At one end of a drone's tube dispenser, a housing for the control board must also carry the end of the carriage's rail. Heights are from the ground and widths from the middle of the upright end plate that it is fixed to: M5 holes at ±69 mm, 73 and 144 mm high; a 20 x 20 mm rail running up to the plate at 145 mm, whose two brackets need seats 27 mm off the plate, with M4 holes at ±26 and ±44 mm; and a 54 x 8 mm slot for leads at -19 mm, 121 mm high. The board is 92 x 52 x 1.6 mm, 9 mm off the plate, with holes at ±42 mm, 68 and 98 mm high, and a snap-in switch needs a 13.5 x 8.5 mm opening in a side wall; tubes fall past 42 mm off the plate, the carriage can push with 40 N, the air is dusty and 40 °C, and 25 are built a year.

Board housing, rail seats and mounting flange meet in one small space, so one printed PA12 piece replaces several brackets. At 25 a year a mould is out of the question.

The box is 110 x 70 mm with 2 mm walls and 35 mm deep. With a 2 mm lid it ends 37 mm off the plate, 5 mm short of the falling tubes. A flange 4 mm thick spreads to 164 mm for the M5 bolts.

Two solid seats rise 27 mm beside the rail. The M4 bolts pass right through them to the plate, so the nylon is only squeezed and the bolts carry the rail's pull. An open notch between the seats lets the rail reach the plate.

Inside, four posts hold the board 9 mm off the plate, and corner bosses take the lid's screws. The switch opening is 0.2 mm over its nominal size, as printed walls come out tight.

CAD program (FreeCAD, mm):

```python
"""Control box: x across from the plate's middle, to the right as seen from the lid, y up from the ground, z off the plate."""

import FreeCAD as App
import Part
from FreeCAD import Vector

HALF = 284  # inner face of each end plate from the middle
M4_CLEAR = 4.5
M5_CLEAR = 5.5
PILOT = 2.3
RAIL_Z, RAIL_W = 145, 20
BRACKET_BOLTS = (26, 44)
SEAT_Y = 257  # face of the control box that carries the rail's far brackets
LOOM_SLOT = (19, 121, 54, 8)
BOX_X, BOX_Z, BOX_WALL, LID_Y, LID_T = 55, (59, 129), 2, 247, 2
FLANGE_X, FLANGE_TOP, FLANGE_T = 82, 158, 4
FLANGE_BOLT_X, FLANGE_BOLT_Z = 69, (73, 144)
LID_SCREWS = [(x, z) for x in (-51, 51) for z in (64, 124)]
BOARD_Z = 90
BOARD_Y = 275
BOARD_HOLES = [(x, y) for x in (-42, 42) for y in (-22, 8)]
SWITCH_AT = (258, 81.5)


def both(x, y):
    return [(-x, y), (x, y)]


def block(x, y, z, width, height, depth):
    """A box centred on (x, y) that rises from z."""
    return Part.makeBox(width, height, depth, Vector(x - width / 2, y - height / 2, z))


def rounded(shape, radius):
    """A box with its upright edges rounded."""
    return shape.makeFillet(radius, [e for e in shape.Edges if e.BoundBox.ZLength > 1])


def slot(x, y, length, width, depth):
    """A slot along x, centred on (x, y), that rises from z = 0."""
    r = width / 2
    x0, x1 = x - length / 2 + r, x + length / 2 - r
    wire = Part.Wire([
        Part.LineSegment(Vector(x0, y - r, 0), Vector(x1, y - r, 0)).toShape(),
        Part.Arc(Vector(x1, y - r, 0), Vector(x1 + r, y, 0), Vector(x1, y + r, 0)).toShape(),
        Part.LineSegment(Vector(x1, y + r, 0), Vector(x0, y + r, 0)).toShape(),
        Part.Arc(Vector(x0, y + r, 0), Vector(x0 - r, y, 0), Vector(x0, y - r, 0)).toShape(),
    ])
    return Part.Face(wire).extrude(Vector(0, 0, depth))


BOX_DEPTH, BOX_MID, BOX_H = HALF - LID_Y - LID_T, sum(BOX_Z) / 2, BOX_Z[1] - BOX_Z[0]
SEAT_H = HALF - SEAT_Y
BOARD_H = HALF - BOARD_Y

flange = rounded(block(0, (BOX_Z[0] + FLANGE_TOP) / 2, 0, 2 * FLANGE_X, FLANGE_TOP - BOX_Z[0], FLANGE_T), 3)
case = rounded(block(0, BOX_MID, 0, 2 * BOX_X, BOX_H, BOX_DEPTH), 2)
seats = [  # seats of the rail's brackets
    block(x, RAIL_Z, 0, BRACKET_BOLTS[1] - BRACKET_BOLTS[0] + 20, RAIL_W + 2, SEAT_H)
    for x, _ in both(sum(BRACKET_BOLTS) / 2, 0)
]
box = flange.multiFuse([case, *seats]).removeSplitter()

pocket = block(0, BOX_MID, FLANGE_T / 2, 2 * (BOX_X - BOX_WALL), BOX_H - 2 * BOX_WALL, BOX_DEPTH)
for x, z in LID_SCREWS:
    pocket = pocket.cut(block(x, z, 0, 7.5, 7.5, 2 * BOX_DEPTH))
box = box.cut(pocket)

posts = [Part.makeCylinder(3, BOARD_H, Vector(x, BOARD_Z + y, 0)) for x, y in BOARD_HOLES]
box = box.multiFuse(posts).removeSplitter()

cuts = [Part.makeCylinder(PILOT / 2, BOARD_H + 2, Vector(x, BOARD_Z + y, -1)) for x, y in BOARD_HOLES]
cuts += [Part.makeCylinder(PILOT / 2, 10, Vector(x, z, BOX_DEPTH - 10)) for x, z in LID_SCREWS]
cuts.append(block(0, RAIL_Z + 2, 0, RAIL_W + 0.6, RAIL_W + 4.6, SEAT_H))  # the rail runs on to the end plate
cuts.append(slot(-LOOM_SLOT[0], LOOM_SLOT[1], *LOOM_SLOT[2:], SEAT_H))
cuts += [
    Part.makeCylinder(M5_CLEAR / 2, SEAT_H, Vector(x, y, 0))
    for z in FLANGE_BOLT_Z for x, y in both(FLANGE_BOLT_X, z)
]
cuts += [
    Part.makeCylinder(M4_CLEAR / 2, SEAT_H, Vector(x, y, 0))
    for bolt in BRACKET_BOLTS for x, y in both(bolt, RAIL_Z)
]
# rocker switch 15 x 10.5, cut-out 13.5 x 8.5 and 0.2 more in this wall
cuts.append(block(-BOX_X, SWITCH_AT[1], HALF - SWITCH_AT[0] - 8.7 / 2, 3 * BOX_WALL, 13.7, 8.7))
for tool in cuts:
    box = box.cut(tool)

result = box.removeSplitter()
Part.show(result)
```
